The shell of a robotic mower stands on four of these and can be lifted 5 mm, which stops the blades.

- Datum: the face on which the part rests.
- Guide: an upright hole, 7.25 mm in diameter, from 7.5 to 21.5 mm above the datum, in a boss 11 mm across.
- The boss's lower end must stop the part after 5 mm of lift.
- A spring, 13.4 mm outside, surrounds the boss and presses the part down with 1.7 N, and 2.8 N when lifted.
- A rubber post snaps over the top, with its foot 25 mm above the datum and a socket 11 mm deep.
- A bump pushes sideways with 6 N, 65 mm above the datum.
- Rain and grit get in; no grease.
- 80,000 a year.

With only 1.7 N to bring it back, the part must slide easily when dry and dirty. Acetal does that, and the 7 mm shank has 0.25 mm of play in its guide for grit.

The flange does two jobs. At 14 mm it catches the spring, and at 2.5 mm thick it meets the boss after exactly 5 mm of lift. The shank ends 36 mm up, the full depth of the rubber's socket. A groove 3 mm wide and 0.5 mm deep holds the rubber, and the tip is tapered to enter it.

A hole up the middle leaves walls of about 2 mm, so the shank cools without sinking and stays round. Lifted and pushed sideways, it bends at the guide's mouth with 6 N × 48.5 mm, which makes 9 N/mm². The thinner groove, with 6 N × 36 mm, sees at most 11 N/mm².

The model, in CadQuery:

```python
"""Plunger."""

import math
import cadquery as cq

WALL = 2.5
PLUNGER_D = 7
PLUNGER_Z = 85
PLUNGER_TOP = 121


def turned(profile):
    """Revolves a profile (radius, z) about the upright axis."""
    return cq.Workplane("XZ").polyline(profile).close().revolve(360, (0, 0), (0, 1))


def bore(diameter, depth, draft=0.5):
    """A round hole up from z = 0, with that diameter at the floor."""
    wide = diameter / 2 + depth * math.tan(math.radians(draft))
    return turned([(0, 0), (wide, 0), (diameter / 2, depth), (0, depth)])


r, top = PLUNGER_D / 2, PLUNGER_TOP - PLUNGER_Z
plunger = turned([(0, 0), (7, 0), (7, WALL), (r, WALL), (r, top - 7), (r - 0.5, top - 7), (r - 0.5, top - 4), (r, top - 4), (r, top - 3), (r - 1, top), (0, top)])
plunger = plunger.cut(bore(2.9, top - 2.5))

result = plunger
```
